For the elevator of a drone we need the upper skin, 60 a year. The elevator is 816 mm long. It has a round wooden nose of 8.5 mm radius about the hinge line, then runs straight to a thin trailing edge 53 mm behind that line, where upper and lower skins meet. The nose has a step for the skin that starts 2 mm behind the hinge line and is 0.7 mm deep, glue included. Ribs 9 mm wide stand inside, with up to 234 mm between them. Air pressure is about 0.5 kPa in cruise, and mass behind the hinge must stay low, since it invites flutter.

Since the flank is straight, the skin can be a flat sheet with no forming at all. I take 0.6 mm plywood, which fills the 0.7 mm step with 0.1 mm left for glue and bonds well to a wooden nose and ribs.

It is stiff enough between ribs. Held at the nose and at the trailing edge, some 45 mm apart, it bows by about 0.1 mm under 0.5 kPa, even if both edges are free to turn. That holds only with the face grain running from nose to trailing edge: across its grain such thin plywood is over ten times softer, and would bow by more than 1 mm. The whole skin weighs about 18 g, which keeps the mass behind the hinge low.

The outline is a plain rectangle, 816 by 51.4 mm, cut by laser with the face grain along the 51.4 mm. The width is measured along the sloping flank, from 0.2 mm behind the nose's step to the trailing edge. There are no holes. Paint closes the wood against the weather.

CAD program (build123d, mm):

```python
"""Elevator upper skin, lying flat: X along the hinge line, Y aft along the flank.

The origin lies in the middle of the thickness, 16 mm along the flank from where it leaves the round nose, about 17 mm behind the hinge line.
"""

import math
from build123d import *

BOND = 0.1  # glue line
SURFACE_SKIN = 0.6
SURFACE_EDGE = SURFACE_SKIN + BOND / 2  # half of their trailing edge
ELEVATOR = (816, 53, 8.5)
HORN_BACK = 16
HORN_SCREW_X = 6
sin, cos, tan = (lambda a, f=f: f(math.radians(a)) for f in (math.sin, math.cos, math.tan))


def flat(sketch, thickness):
    """A piece cut from sheet, lying about z = 0."""
    with BuildPart() as part:
        extrude(sketch, amount=thickness / 2, both=True)
    return part.part


def flank_angle(chord, radius, edge=SURFACE_EDGE):
    return math.degrees(math.asin(radius / math.hypot(chord, edge)) - math.atan2(edge, chord))


SKIN_START = 2  # behind the hinge line
surface = ELEVATOR
side = 1

length, chord, radius = surface
angle = flank_angle(chord, radius)
first, last = ((y - radius * sin(angle)) / cos(angle) - HORN_BACK for y in (SKIN_START + 2 * BOND, chord))
with BuildSketch() as skin:
    with Locations((0, (first + last) / 2)):
        Rectangle(length, last - first)
    if side < 0:
        with GridLocations(2 * HORN_SCREW_X, 0, 2, 1):
            Circle(1.2, mode=Mode.SUBTRACT)

result = flat(skin.sketch, SURFACE_SKIN)
```
